- Carries the stator and bearings of a small drone motor on its arm. 12,000 a year.
- Datum: centre of its underside, z up.
- Arm: four M2 screws on a 22 mm circle, at 45° to the leads, through 5 mm rubber washers below. Their tips reach z = 3.4. The nuts on top are 4 mm across flats and 1.6 mm high. Screws are driven from below, with no spanner on the nuts.
- Two flanged bearings, 2 × 5 × 2.5 mm, flanges outwards against z = 0 and z = 10.5.
- Stator: bore 6.6 mm, from z = 4.5 to 10.5. Coils reach 1.1 mm below it and need air.
- Rotor: 17.7 mm across, lower edge at z = 3.5, up to 23,300 rpm.
- Three 1.1 mm leads leave side by side at 0°, under the rotor, bedded in silicone on the base.
- Loads: 20 N downwards, 20 mN m from the stator.
- Outdoors, dry.

The bearings must be in line, so this is a turned part in aluminium 6061-T6, with one 4.995 mm bore right through for both. That gives them a light press.

The tube is 6.56 mm outside, which leaves 0.02 mm a side for the stator's glue and a 0.78 mm wall. A 7.6 mm shoulder at z = 4.5 stops the stator.

Four lugs are milled, 1.5 mm thick. With a 1.6 mm nut that makes 3.1 mm, inside the screw's 3.4 mm. A quarter of 20 N, 2.1 mm from the drum, bends a 5.2 mm wide lug with only about 5 MPa.

The drum is 17.8 mm across, so it stands 0.1 mm from a flat of each nut and keeps it from turning. It ends at z = 2.8, 0.7 mm under the rotor. A 4 mm notch takes the three leads. Of the four 3 mm holes, the one at 0° lies under the leads and their silicone, so three let air in under the coils.

The model, in FreeCAD:

```python
"""Motor base. Here z counts from the top of the arm, 0.8 mm (CUSHION_T) below the base's underside."""

import math
import FreeCAD as App
import Part
from FreeCAD import Vector

BOLT_R = 11
LUG_ANGLES = (45, 135, 225, 315)
LUG_HOLE = 2.2
CUSHION_T = 0.8
LUG_W, LUG_T, LUG_ROOT_R = 5.2, 1.5, 2.5
BASE_Z, LUG_TOP = CUSHION_T, CUSHION_T + LUG_T
DRUM_D, DRUM_TOP, VENT_D, VENT_R, LEAD_NOTCH = 17.8, 3.6, 3, 6.1, 4  # a flat of each nut lies against the drum, so it can't turn
TUBE_D, STATOR_SEAT_D, TUBE_TOP = 6.56, 7.6, 11.3
STATOR_L = 6
STATOR_Z = TUBE_TOP - STATOR_L
BEARING_D = 5
BEARING_SEAT_D = BEARING_D - 0.005  # a light press, with retaining compound
EDGE = 0.3  # lead-in chamfers


def polar(r, angle, z=0):
    a = math.radians(angle)
    return Vector(r * math.cos(a), r * math.sin(a), z)


def base_outline():
    """The motor base from above: a disc with four lugs."""
    drum_r, half_w = DRUM_D / 2, LUG_W / 2
    # centre of a lug's root fillet, with the lug along +x
    cy = half_w + LUG_ROOT_R
    cx = math.sqrt((drum_r + LUG_ROOT_R) ** 2 - cy ** 2)
    centre = Vector(cx, cy, 0)
    root_angle = math.degrees(math.atan2(cy, cx))
    on_drum = polar(drum_r, root_angle)
    on_root = centre + polar(LUG_ROOT_R, (root_angle + 180 + 270) / 2)
    side = [on_drum, on_root, Vector(cx, half_w, 0), Vector(BOLT_R, half_w, 0)]
    other_side = [Vector(p.x, -p.y, 0) for p in side]
    tip = Vector(BOLT_R + half_w, 0, 0)

    edges = []
    for angle in LUG_ANGLES:
        turn = App.Rotation(Vector(0, 0, 1), angle)
        a, b, c, d = [turn.multVec(p) for p in other_side]
        h, g, f, e = [turn.multVec(p) for p in side]
        next_lug = polar(drum_r, angle + 90 - root_angle)
        edges += [
            Part.Arc(a, b, c).toShape(),
            Part.LineSegment(c, d).toShape(),
            Part.Arc(d, turn.multVec(tip), e).toShape(),
            Part.LineSegment(e, f).toShape(),
            Part.Arc(f, g, h).toShape(),
            Part.Arc(h, polar(drum_r, angle + 45), next_lug).toShape(),
        ]
    return Part.Face(Part.Wire(edges))


outline = base_outline()
outline.translate(Vector(0, 0, BASE_Z))
base = outline.extrude(Vector(0, 0, LUG_T))
steps = []
bottom = LUG_TOP
for d, top in ((DRUM_D, DRUM_TOP), (STATOR_SEAT_D, STATOR_Z), (TUBE_D, TUBE_TOP)):
    steps.append(Part.makeCylinder(d / 2, top - bottom, Vector(0, 0, bottom)))
    bottom = top
base = base.multiFuse(steps).removeSplitter()
top_face = max(base.Faces, key=lambda f: f.CenterOfMass.z)
base = base.makeChamfer(EDGE / 2, top_face.Edges)

# lead notch, open to the outside of the drum
w = LEAD_NOTCH / 2
p1 = Vector(VENT_R, w, LUG_TOP)
p2 = Vector(VENT_R, -w, LUG_TOP)
p3 = Vector(VENT_R + LEAD_NOTCH, -w, LUG_TOP)
p4 = Vector(VENT_R + LEAD_NOTCH, w, LUG_TOP)
notch = Part.Wire([
    Part.Arc(p1, Vector(VENT_R - w, 0, LUG_TOP), p2).toShape(),
    Part.LineSegment(p2, p3).toShape(),
    Part.LineSegment(p3, p4).toShape(),
    Part.LineSegment(p4, p1).toShape(),
])
base = base.cut(Part.Face(notch).extrude(Vector(0, 0, DRUM_TOP - LUG_TOP)))

base = base.cut(Part.makeCylinder(BEARING_SEAT_D / 2, TUBE_TOP + 1))
bore_edges = [
    e for e in base.Edges
    if isinstance(e.Curve, Part.Circle) and abs(e.Curve.Radius - BEARING_SEAT_D / 2) < 1e-4
]
base = base.makeChamfer(EDGE, bore_edges)

holes = [Part.makeCylinder(LUG_HOLE / 2, TUBE_TOP, polar(BOLT_R, angle)) for angle in LUG_ANGLES]
holes += [Part.makeCylinder(VENT_D / 2, TUBE_TOP, polar(VENT_R, angle)) for angle in (0, 90, 180, 270)]
for hole in holes:
    base = base.cut(hole)

result = base
Part.show(result)
```
